Inside a spring cylinder that balances a robot arm, this part passes the push of three nested coil springs to the pull rod. The springs measure 221, 175 and 137 mm outside, with wire of 20, 16 and 13 mm, and together push with up to 15 kN. The rod is 40 mm thick and ends in an M24 x 2 thread with 31 mm of full turns. The part slides 302 mm, at up to 0.38 m/s, in a greased steel bore of 230 mm, on a split plastic guide ring 15 mm wide and 2.5 mm thick, and the air in the cylinder must get past it. Each arm has two cylinders; 600 parts a year.

Nested springs rub unless each is centred, so the face toward them is a stepped cone. The outer spring stands on the rim round a step of 178 mm, the middle one on that step round 140 mm, and the inner one on the next round 108 mm. Each step is 3 mm smaller than its spring's bore. The steps rise by 4, 4 and 6 mm.

The rim is 228 mm across and 21 mm thick. It stays 1 mm off the bore, because only the guide ring should touch; that clips into a groove with a 225 mm floor, 15.2 mm wide.

The M24 x 2 thread runs through the full 35 mm, so all the rod's turns carry and its 40 mm shoulder seats on the face. Four 10 mm holes round it let the air through: at full speed it passes at 50 m/s and holds the piston back with about 0.1 kN. Through a single hole it would rush at 200 m/s and cost about 1.5 kN. The holes lie 36 mm from the axis, which leaves 11 mm to the rod's shoulder and 13 mm to the flank of the 108 mm step that centres the inner spring; at 50 mm they would break 1 mm through that flank.

S355 is strong enough at 15 kN. The part is turned from a sawn slice.

The model, in FreeCAD:

```python
"""Piston."""

import FreeCAD as App
import Part
from FreeCAD import Vector

BARREL_BORE = 230
PISTON_RIM = 21
PISTON_T = 35
GUIDE_RING_BORE, GUIDE_RING_W = 225, 15
PLUNGER_M = 24
SPRINGS = {"Outer spring": (20, 221, 0), "Middle spring": (16, 175, 4), "Inner spring": (13, 137, 8)}  # wire, d, step


def turned(start, outside, edge):
    """Steps (diameter, up to z) from start, outside; edge is the chamfer on every outer corner."""
    points = [Vector(0, 0, start), Vector(outside[0][0] / 2 - edge, 0, start)]
    z0 = start + edge
    for d, z in outside:
        points += [Vector(d / 2, 0, z0), Vector(d / 2, 0, z - edge), Vector(d / 2 - edge, 0, z)]
        z0 = z
    points += [Vector(0, 0, z0), points[0]]
    face = Part.Face(Part.makePolygon(points))
    return face.revolve(Vector(0, 0, 0), Vector(0, 0, 1), 360)


def spring_seats(rim, end):
    """The steps on a piston or lid: each passes into one spring and carries the next."""
    tops = [rim + step for wire, d, step in SPRINGS.values()][1:] + [end]
    return [(d - 2 * wire - 3, z) for (wire, d, step), z in zip(SPRINGS.values(), tops)]


GUIDE_RING_Z = (PISTON_RIM - GUIDE_RING_W) / 2
AIR_HOLES = [(36, 0), (0, 36), (-36, 0), (0, -36)]  # between the rod's shoulder and the flank that centres the inner spring

piston = turned(0, [(BARREL_BORE - 2, PISTON_RIM), *spring_seats(PISTON_RIM, PISTON_T)], 1)

# Guide ring groove
groove_w = GUIDE_RING_W + 0.2
groove_base = Vector(0, 0, GUIDE_RING_Z)
groove = Part.makeCylinder(BARREL_BORE / 2, groove_w, groove_base).cut(
    Part.makeCylinder(GUIDE_RING_BORE / 2, groove_w, groove_base))

# Plunger thread and air holes, all through
holes = [Part.makeCylinder(PLUNGER_M / 2, PISTON_T + 2, Vector(0, 0, -1))]
holes += [Part.makeCylinder(10 / 2, PISTON_T + 2, Vector(x, y, -1)) for x, y in AIR_HOLES]

result = piston.cut([groove, *holes])
Part.show(result)
```
